Inside the cheek of a robot's wrist, two shafts 128 mm apart must turn the same way at the same speed. The part wanted runs midway between them on a fixed pin. Heights are from the floor of the gear room.

- Both shafts carry gears of module 2 with 32 teeth, from 5 to 19 mm.
- The pin has a shoulder at 8 mm, then a 17 mm seat for a 17 x 35 x 10 ball bearing, and a circlip above it.
- The cover's inner face is at 28 mm. The room is 94 mm wide and greased.
- Torque 24 N m at peak, both ways; 2,975 rpm.
- Play in the tool's drive matters: 0.12 mm a mesh at most.
- Yearly need: 400.

Each mesh has a 64 mm centre distance, so this gear also has 32 teeth of module 2, 14 mm wide. At peak each mesh pushes with 24 / 0.032 = 750 N. The two pushes add up on the bearing, to 1.5 kN, well below the roughly 6 kN dynamic rating of this size.

The bearing sits inside the gear, nearly under the middle of the teeth, so the load hardly tips it. Its outer ring lies between a 3 mm shoulder, open to 30 mm, and a circlip. A 46 mm hub stands 3 mm past the teeth, which leaves 2.4 mm of metal beyond the circlip's groove. About 12 mm remains between bearing and tooth roots.

The blank is turned from 16MnCr5, hobbed and case-hardened, and its bore is ground. The flanks are honed outside, with half of the 0.12 mm backlash taken off this gear.

The model, in CadQuery:

```python
"""Idler gear. z runs along the pin toward the cover; the floor of the gear room is at z = 92."""

from math import acos, cos, pi, radians, sin, tan
import cadquery as cq

EDGE = 0.5
TIGHT = 0.012


def spaced(count, first=0):
    return [first + 360 * k / count for k in range(count)]


BEARINGS = {"6003": (17, 35, 10)}
CIRCLIPS = {35: (37, 1.5, 30)}  # groove, thickness, free edge
CHEEK_TEETH = (2, 32)
MESHES = {(CHEEK_TEETH,): 0.12}
THINNED = {gear: backlash / 2 for gears, backlash in MESHES.items() for gear in gears}


def housing_bore(bearing):
    """M7 for the small bearings, which have less play to lose."""
    return BEARINGS[bearing][1] - TIGHT


def flank(module, teeth, angle, backlash, radii):
    """Points (radius, angle from the tooth's middle) on an involute flank."""
    base = module * teeth / 2 * cos(radians(angle))
    half = (pi / 2 - backlash / module) / teeth + tan(radians(angle)) - radians(angle)
    return [(r, half - tan(a := acos(min(base / r, 1))) + a) for r in radii]


def polar(r, a):
    return r * cos(a), r * sin(a)


def tooth_gaps(gear, z, height, angle=20):
    """All that lies outside a hobbed gear, from height z up. A tooth stands on +x."""
    module, teeth = gear
    root, tip = module * (teeth / 2 - 1.25), module * (teeth / 2 + 1.05)
    foot = max(root, module * teeth / 2 * cos(radians(angle)))
    side = flank(module, teeth, angle, THINNED[gear], (foot, (foot + tip) / 2, tip))
    (_, b0), (middle, b1), (_, b2) = side

    gaps = cq.Workplane("XY", origin=(0, 0, z)).circle(tip + 2).moveTo(*polar(root, -b0))
    for a in map(radians, spaced(teeth)):
        gaps = (
            gaps.lineTo(*polar(foot, a - b0))
            .threePointArc(polar(middle, a - b1), polar(tip, a - b2))
            .lineTo(*polar(tip, a + b2))
            .threePointArc(polar(middle, a + b1), polar(foot, a + b0))
            .lineTo(*polar(root, a + b0))
            .lineTo(*polar(root, a + 2 * pi / teeth - b0))
        )
    return gaps.close().extrude(height)


CHEEK_TEETH_FACE = (97, 111)
IDLER_CLIPS, IDLER_HUB = 110, 114  # each ring of the idler's bearing lies between a shoulder and a circlip

start, end = CHEEK_TEETH_FACE
bore = housing_bore("6003")
groove, thickness, _ = CIRCLIPS[35]
groove_end = IDLER_CLIPS + thickness + 0.1

# Points (diameter, z) along turned steps, with the ends and the outer shoulders chamfered.
outside = [
    (68 - 2 * EDGE, start), (68, start + EDGE),
    (68, end - EDGE), (68 - 2 * EDGE, end),
    (46, end), (46, IDLER_HUB - EDGE), (46 - 2 * EDGE, IDLER_HUB),
]
inside = [
    (30 + 2 * EDGE, start), (30, start + EDGE), (30, 100),
    (bore, 100), (bore, IDLER_CLIPS),
    (groove, IDLER_CLIPS), (groove, groove_end),
    (bore, groove_end), (bore, IDLER_HUB - EDGE), (bore + 2 * EDGE, IDLER_HUB),
]

blank = (
    cq.Workplane("XZ")
    .polyline([(d / 2, z) for d, z in outside + inside[::-1]])
    .close()
    .revolve(360, (0, 0, 0), (0, 1, 0))
)

result = blank.cut(tooth_gaps(CHEEK_TEETH, start, end - start))
```
